Turning this piece by a knob draws two cross bars together and so raises a small laboratory jack. From the point midway between them, the bars' centres move from 36.6 mm out, when shut, to 16.5 mm. Each bar is 12 mm thick, tapped M6 × 1 through its width with 1 mm chamfers at both mouths: right-hand on the knob side, left-hand on the other. The knob has a blind M6 right-hand bush, whose mouth lies 69.2 mm from the midpoint and which is 10.5 mm deep; it must drive both ways. The far tip must stay within 50 mm. A user forcing the end stop applies 1.5 N m, which puts 1400 N of pull between the bars. Greased, indoors; 30,000 a year.

Both threads are rolled, one from each tip, on C10C wire cut and pointed in the header; zinc plating follows. Rolling starts from wire at the pitch diameter, 5.35 mm, and an 8 mm band of that size stays plain in the middle, where the two dies run out. With the jack raised the bars' faces are still 6.5 mm from the band.

The far tip is 39 mm out. Shut, that leaves about 7 mm of full thread in the far bar, and the tip stays under the platform.

On the knob side one unbroken right-hand thread runs to 77.2 mm. It serves the bar, a jam nut and 8 mm of the bush, ending 2.5 mm short of the bush's bottom so that the nut can tighten against the mouth and carry torque both ways.

On the thread's core, 1400 N is 78 MPa of pull and 1.5 N m is 70 MPa of shear, which untreated wire carries.

CAD program (CadQuery, mm):

```python
"""Lead screw. Right-hand M6 toward the knob (-z), left-hand M6 beyond the plain band."""

import cadquery as cq

THREAD = 6
PITCH = 1
LEAD_IN = 0.6
NUT_H = 5.2
BAND_L, ROLL_D = 8, THREAD - 0.65 * PITCH  # the band keeps the size from which the threads are rolled
SCREW_TIP, JAM_NUT_AT = 39, 64
SCREW_IN = 8  # length inside the knob
SCREW_TAIL = JAM_NUT_AT + NUT_H + SCREW_IN

screw = (
    cq.Workplane("XY", origin=(0, 0, -SCREW_TAIL))
    .circle(THREAD / 2)
    .extrude(SCREW_TAIL - BAND_L / 2)
    .faces(">Z")
    .workplane()
    .circle(ROLL_D / 2)
    .extrude(BAND_L)
    .faces(">Z")
    .workplane()
    .circle(THREAD / 2)
    .extrude(SCREW_TIP - BAND_L / 2)
    .faces("<Z or >Z")
    .edges()
    .chamfer(LEAD_IN)
)

result = screw
```
